- Carries a small desktop robot arm and its controller on a school bench, indoors.
- Datum: the arm's vertical turning axis; x points forward.
- Arm: four M3 posts on a 55.5 mm radius, at 45° to x.
- Controller: 43 mm along x by 63 mm, middle at x = -101, on M3 posts at 35 × 55 mm.
- Behind it, room for a board of 70 × 90 mm, with M3 holes at (-189, 47), (-184, 31), (-156, 31), (-141.5, 39), (-141.5, -21), (-141.5, -37) and (-189, -37).
- Stands on stick-on feet 3 mm high, 10 mm across, 8.4 mm at the sole. Screw heads underneath are 1 mm high.
- Load: arm, base and payload weigh 1.33 kg. The stretched arm tips with 0.97 N m, to the front or either side.
- Footprint at most 320 × 190 mm.
- 1,000 a year, at low cost.

The plate's outline and weight have to keep the arm standing, so I settle those first. A round end of 167 mm lets feet sit on a 77.5 mm radius. With nine of them 30° apart round the front and sides, and four more under the tail, the nearest tipping edge is 77.5 × cos 15° + 4.2 = 79 mm out. The brief's 1.33 kg counts a plate of 3 mm acrylic, 0.12 kg, and would resist 1.03 N m there. That would hold the stretched arm still, but leave only 0.06 N m for starting and stopping it. Its inertia is then about 0.025 kg m², so it would have to be ramped at 120°/s² at most, which takes 0.05 N m. A larger acrylic disc would not be enough: at 190 mm, the widest allowed, it resists 1.18 N m, and the shoulder servo can give 1.27 N m.

So I make the plate of 3 mm steel. It weighs 98.4 cm³ × 7.85 g/cm³ = 0.77 kg, which brings the whole to 1.33 - 0.12 + 0.77 = 1.98 kg and the resistance to 1.98 × 9.81 × 0.079 = 1.53 N m. The plate's centre of mass lies 56 mm behind the axis, which helps at the front and costs less than 0.05 N m at the sides. That still beats the servo's 1.27 N m, so the arm can start and stop at full reach with the plate standing free.

The tail is 106 mm wide and ends 203 mm behind the axis. The controller reaches to 122.5 mm, which leaves 80 mm for the second board. That one needs spacers too, as its solder joints must not touch the steel.

I cut it from 3 mm mild steel sheet by laser, with no bending. Steel adds two operations: deburring, and zinc plating 8 µm thick with a black passivation. All holes are 3.2 mm, for M3; powder coating could narrow them to about 3.05 mm. Screws come from below, and their 1 mm heads stay 2 mm off the bench. Four triangular windows lie between the arm's posts.

The feet are bought and stuck on after plating, so the model below leaves them out.

The part in FreeCAD (millimetres):

```python
"""Base plate."""

import math
import FreeCAD as App
import Part
from FreeCAD import Vector

M3_HOLE = 3.2
PLATE_T, PLATE_D = 3, 167  # steel: its weight keeps the stretched arm from tipping
TAIL_L, TAIL_W, TAIL_R = 203, 106, 10
WINDOW_APEX, WINDOW_BASE, WINDOW_W, WINDOW_R = 30, 55.5, 46, 3
SPARE_HOLES = [(-189, 47), (-184, 31), (-156, 31), (-141.5, 39), (-141.5, -21), (-141.5, -37), (-189, -37)]  # for a microcontroller board
POST_CIRCLE_R = 55.5
BOARD_X = -101
BOARD_HOLE_PITCH = (35, 55)


def polar(radius, degrees):
    return radius * math.cos(math.radians(degrees)), radius * math.sin(math.radians(degrees))


def corners(pitch, x=0):
    return [(x + i * pitch[0] / 2, j * pitch[1] / 2) for i in (-1, 1) for j in (-1, 1)]


POSTS = [polar(POST_CIRCLE_R, 45 + 90 * k) for k in range(4)]
BOARD_POSTS = corners(BOARD_HOLE_PITCH, BOARD_X)

window = Part.Face(Part.makePolygon([
    Vector(WINDOW_APEX, 0, 0),
    Vector(WINDOW_BASE, -WINDOW_W / 2, 0),
    Vector(WINDOW_BASE, WINDOW_W / 2, 0),
    Vector(WINDOW_APEX, 0, 0),
])).extrude(Vector(0, 0, PLATE_T))
window = window.makeFillet(WINDOW_R, [e for e in window.Edges if e.BoundBox.ZLength > PLATE_T / 2])

# Outline: the disc runs into the tail where its edge meets the tail's sides
half_w = TAIL_W / 2
join_x = -math.sqrt((PLATE_D / 2) ** 2 - half_w ** 2)
round_x, round_y = -TAIL_L + TAIL_R, half_w - TAIL_R
dx, dy = polar(TAIL_R, 135)

disc_low, disc_high = Vector(join_x, -half_w, 0), Vector(join_x, half_w, 0)
side_high, end_high = Vector(round_x, half_w, 0), Vector(-TAIL_L, round_y, 0)
end_low, side_low = Vector(-TAIL_L, -round_y, 0), Vector(round_x, -half_w, 0)

outline = Part.Wire([
    Part.Arc(disc_low, Vector(PLATE_D / 2, 0, 0), disc_high).toShape(),
    Part.LineSegment(disc_high, side_high).toShape(),
    Part.Arc(side_high, Vector(round_x + dx, round_y + dy, 0), end_high).toShape(),
    Part.LineSegment(end_high, end_low).toShape(),
    Part.Arc(end_low, Vector(round_x + dx, -round_y - dy, 0), side_low).toShape(),
    Part.LineSegment(side_low, disc_low).toShape(),
])
plate = Part.Face(outline).extrude(Vector(0, 0, PLATE_T))

windows = [window.rotated(Vector(0, 0, 0), Vector(0, 0, 1), 90 * k) for k in range(4)]
holes = [Part.makeCylinder(M3_HOLE / 2, PLATE_T, Vector(x, y, 0)) for x, y in POSTS + BOARD_POSTS + SPARE_HOLES]

result = plate.cut(windows + holes)
Part.show(result)
```
